- Ends the port wing where it slides onto a survey drone's centre section.
- Datum: x outboard from the middle, y aft from the nose, z up. The centre section's end face is x = 66.
- A 17 mm guide tube for the wing joiner is bonded in at y = 446, z = 114.1.
- A loose 8 mm dowel passes at y = 520, z = 110. Its distance from the joiner can be 0.8 mm off, yet it must fix the wing's angle.
- A tongue 12 wide and 7 high projects 13 mm, centred on y = 492, z = 109.5. An M3 bolt enters it from below at x = 74.
- An electrical plug with a 53 × 12.5 mm flange sits at y = 408, z = 113. Its screws are 47.04 mm apart, and the flange's back is at x = 70.4.
- Wing skins are bonded round it; the hollow runs from y = 356 to 628.
- Load: 98 N up or down at the dowel.
- 120 a year, interchangeable between aircraft.

Three things enter this rib at once, so only one may locate it fully. The joiner's tube does, in a close bonded bore. The dowel gets a slot 8.3 mm high and 9.9 mm long: it fixes the angle but forgives 0.95 mm in distance. The tongue's socket has 0.3 mm of play above and below and 0.5 mm at each side, so the bolt only keeps the wing on.

Behind its lead-in the slot is 13 mm deep, so 98 N gives 98/13 = 7.5 N/mm. The round dowel meets the slot's flat side along a line. With a modulus of 1700 MPa and a Poisson's ratio of 0.4 for printed nylon, and the dowel's radius of 4 mm, the pressure peaks at √(7.5 × 1700/(0.84 × π × 4)) = 35 MPa. This nylon yields at about 45 MPa in plain tension, but under a line contact only once the peak reaches 1.67 × 45 = 75 MPa. The peak grows with the root of the load, so the slot takes (75/35)² = 4.6 times the 98 N before the dowel dents it.

Powder-printed PA12 gives all these seats in one piece. The rest is a 1.5 mm wall with a thin flange round it, 14.5 mm deep, for the skins' glue. A window behind the dowel saves mass. Tapered mouths lead the joiner and dowel in, and the face stands 0.5 mm off the centre section.

The model, in CadQuery:

```python
"""Port root rib."""

import math
import cadquery as cq

BOND, SKIN_BOND = 0.1, 0.17  # glue lines; the second lies on the free side of a formed wing skin
SEAM = 0.5
PILOT = 1.7
WING_Z = 104
ROOT_X = 66
WING = [(40, 348, 642, 27, 0), (66, 356, 628, 26.5, 0), (100, 365, 612, 25.5, 0), (140, 374, 600, 24.3, 0),
        (180, 379, 594, 23.4, 0), (210, 381, 592, 23, 0), (270, 381, 592, 23, 0), (380, 383, 592, 22.5, 0),
        (500, 388, 592, 21.5, 0), (620, 399, 591, 19.8, 0), (730, 414, 588, 17.6, 0), (830, 437, 584, 14.6, 0),
        (890, 458, 580, 12.2, 0), (930, 475, 577, 10.2, 0), (968, 497, 574, 7.4, 0), (982, 513, 572, 5.6, 2),
        (992, 531, 569, 3.2, 6), (997, 551, 563, 0.7, 10)]
BELLY_SLOPE, BELLY_FLAT = 0.034, 0.3  # the underside is flat aft of this share of the chord
SPAR = (16, 14, 446, 114.1)
DOWEL = (8, 6, 520, 110)
SPAR_SLEEVE = (17, 16.1, *SPAR[2:])
FUNNEL = 1.2
DOWEL_SLOT, DOWEL_PLAY = 1.6, 0.15  # only the centre wing holds the dowel in a tube; the wings take it in slots
END_RIB = 15
TONGUE_Y, TONGUE_Z, TONGUE, TONGUE_PLAY, BOLT_Z = 492, 106, (13, 12, 7), 0.3, 103  # wing retaining tongue and its bolt's seat
PLUG_Y = 408
PLUG_Z = 113
DSUB_FLANGE = (0.8, 53, 12.5)
DSUB_HOLES = 47.04
DSUB_BODY = (4.5, 41.3, 10.7)
DSUB_GAP = 6.7


def table(rows, s):
    """The columns of rows at s, on curves that pass through the rows and never overshoot them."""
    k = min(max(sum(r[0] <= s for r in rows) - 1, 0), len(rows) - 2)
    step = rows[k + 1][0] - rows[k][0]
    t = (s - rows[k][0]) / step

    def slope(j, i):
        near = rows[max(j - 1, 0):j + 2]
        sides = [(b[i] - a[i]) / (b[0] - a[0]) for a, b in zip(near, near[1:])]
        p, q = sides[0], sides[-1]
        return 2 * p * q / (p + q) if p * q > 0 else 0

    return [(1 + 2 * t) * (1 - t) ** 2 * rows[k][i] + t * t * (3 - 2 * t) * rows[k + 1][i]
            + t * (1 - t) * step * ((1 - t) * slope(k, i) - t * slope(k + 1, i)) for i in range(1, len(rows[0]))]


def steps(a, b, count):
    return [a + (b - a) * k / count for k in range(count + 1)]


def grown(surface, s, u, by):
    """The point of a section on the surface that lies 'by' outside the given one. Sections run anticlockwise."""
    a, b = surface(s, u)
    (a0, b0), (a1, b1) = surface(s, u - 1e-4), surface(s, u + 1e-4)
    (a2, b2), (a3, b3) = surface(s - 2, u), surface(s + 2, u)
    run = math.hypot(a1 - a0, b1 - b0)
    na, nb = (b1 - b0) / run, (a0 - a1) / run
    by *= min(math.hypot(1, ((a3 - a2) * na + (b3 - b2) * nb) / 4), 2.5)
    return a + by * na, b + by * nb


def along_chord(u):
    return 1 - math.cos(math.pi * u / 2)


def thickness(c):
    """Four-digit aerofoil thickness at the share c of the chord, 1 at its greatest."""
    return 2.969 * math.sqrt(c) - 1.26 * c - 3.516 * c ** 2 + 2.843 * c ** 3 - 1.036 * c ** 4


def underside(c):
    return -BELLY_SLOPE * (1 - c) * math.sqrt(1 - (1 - min(c / BELLY_FLAT, 1)) ** 3)


def wing(x, u):
    """y and z round the wing's hollow: u is -1 at the trailing edge above, 0 at the nose and 1 at the trailing edge below."""
    nose, tail, high, droop = table(WING, x)
    c = along_chord(u)
    z = high * thickness(c) if u < 0 else (tail - nose) * underside(c)
    return nose + c * (tail - nose), WING_Z + z - droop


def depth(surface, s, y):
    """The lower and the upper side of an aerofoil's hollow at y."""
    nose, tail = surface(s, 0)[0], surface(s, 1)[0]
    u = 2 / math.pi * math.acos(1 - (y - nose) / (tail - nose))
    return surface(s, u)[1], surface(s, -u)[1]


def foil(surface, s, u, by):
    """As grown(), but the nose keeps its height."""
    a, b = grown(surface, s, u, by)
    return (a, b) if abs(u) > 1e-9 else (a, surface(s, 0)[1])


def closed(*runs):
    """A wire of splines through each run of points, joined by straight lines."""
    runs = [[cq.Vector(*p) for p in run] for run in runs]
    edges = []
    for run, following in zip(runs, runs[1:] + runs[:1]):
        edges.append(cq.Edge.makeSpline(run, parameters=list(range(len(run)))))
        if (run[-1] - following[0]).Length > 1e-6:
            edges.append(cq.Edge.makeLine(run[-1], following[0]))
    return cq.Wire.assembleEdges(edges)


def aerofoil(surface, s, by, reach, count=14):
    """A closed aerofoil section, cut square at u = reach."""
    return closed(*([(s, *foil(surface, s, u, by)) for u in run]
                    for run in (steps(-reach, 0, count), steps(0, reach, count))))


def window(surface, s, y0, y1, inset):
    """The part of an aerofoil's hollow between y0 and y1, less a rim."""
    ys = steps(y0, y1, 8)
    return closed([(s, y, depth(surface, s, y)[1] - inset) for y in ys],
                  [(s, y, depth(surface, s, y)[0] + inset) for y in ys[::-1]])


def lofted(sections):
    return cq.Workplane(obj=cq.Solid.makeLoft(sections))


def block(xs, ys, zs):
    return (cq.Workplane("XY")
            .box(xs[1] - xs[0], ys[1] - ys[0], zs[1] - zs[0], centered=False)
            .translate((xs[0], ys[0], zs[0])))


def crosswise(x0, x1, y, z, d):
    return cq.Workplane("YZ", origin=(x0, y, z)).circle(d / 2).extrude(x1 - x0)


def around(middle, size):
    return middle - size / 2, middle + size / 2


DSUB_RECESS = (DSUB_GAP - SEAM) / 2 + DSUB_FLANGE[0]
PLUG_X = ROOT_X + SEAM + DSUB_RECESS


def tube_bore(tube, x0, x1, wall=BOND):
    return crosswise(x0, x1, tube[2], tube[3], tube[0] + 2 * wall)


def funnel(tube, x):
    """The cone at a face that leads a tube into its sleeve."""
    r = tube[0] / 2 + BOND
    return cq.Workplane(obj=cq.Solid.makeCone(
        r + FUNNEL, r - 0.2, FUNNEL + 0.2, cq.Vector(x - 0.1, *tube[2:]), cq.Vector(1, 0, 0)))


def plug_block(x0, x1, size, play):
    return block((PLUG_X + x0, PLUG_X + x1), around(PLUG_Y, size[1] + play), around(PLUG_Z, size[2] + play))


def dowel_slot(x0, x1, wall=DOWEL_PLAY, flare=0):
    """The dowel's seats are longer in y than the dowel, so that it sets the incidence and nothing else: its distance from the joiner may be 0.95 off."""
    d = DOWEL[0] + 2 * wall
    return (cq.Workplane("YZ", origin=(x0, *DOWEL[2:]))
            .slot2D(DOWEL_SLOT + d, d)
            .extrude(x1 - x0, taper=flare))


x0, x1 = ROOT_X + SEAM, ROOT_X + END_RIB
nose, tail = wing(x1, 0)[0], wing(x1, 1)[0]

# The flanged rib at the wing's inner end
outside = (lofted([aerofoil(wing, x, -SKIN_BOND, 0.94) for x in steps(x0 - 2, x1, 2)])
           .cut(block((x0 - 10, x0), (300, 700), (50, 170))))

# The pocket leaves the seat of the joiner's guide tube, a socket that the tongue enters without locating,
# and the bosses of the dowel and the wing connector
pocket = (lofted([window(wing, x, nose + 4, tail - 28, 1.0) for x in steps(x0 + 1.5, x1 + 1, 2)])
          .cut(tube_bore(SPAR_SLEEVE, x0, x1 - 0.2, 1.3))
          .cut(block((x0, x1 - 0.2), around(TONGUE_Y, TONGUE[1] + 3.6), (90, TONGUE_Z + TONGUE[2] + 1.6)))
          .cut(dowel_slot(x0, x1 - 0.2, 1.7))
          .cut(plug_block(1 - DSUB_RECESS, 6, DSUB_FLANGE, 3)))

rib = (outside.cut(pocket)
       .cut(tube_bore(SPAR_SLEEVE, ROOT_X, x1 + 2))
       .cut(funnel(SPAR_SLEEVE, x0))
       .cut(dowel_slot(ROOT_X, x1 + 2))
       .cut(dowel_slot(x0 - 0.1, x0 + FUNNEL, FUNNEL, 45)))

# The recess for a wing connector's flange, the way for its body, and the pilot holes
rib = (rib.cut(plug_block(-6, 0, DSUB_FLANGE, 0.8))
       .cut(plug_block(-1, 8, DSUB_BODY, 0.8)))
for y in around(PLUG_Y, DSUB_HOLES):
    rib = rib.cut(crosswise(PLUG_X - 1, PLUG_X + 8, y, PLUG_Z, PILOT))

lightening = cq.Workplane(obj=cq.Solid.extrudeLinear(
    window(wing, ROOT_X, DOWEL[2] + 12, 575, 3.2), [], cq.Vector(4, 0, 0)))
rib = rib.cut(lightening)

# The tongue's way in and its bolt
rib = rib.cut(block((ROOT_X, x1 + 2), around(TONGUE_Y, TONGUE[1] + 1),
                    around(TONGUE_Z + TONGUE[2] / 2, TONGUE[2] + 2 * TONGUE_PLAY)))
for z, d in ((BOLT_Z, 6.6), (TONGUE_Z + 1, 3.8)):
    rib = rib.cut(cq.Workplane("XY", origin=(ROOT_X + 8, TONGUE_Y, 80)).circle(d / 2).extrude(z - 80))

result = rib
```
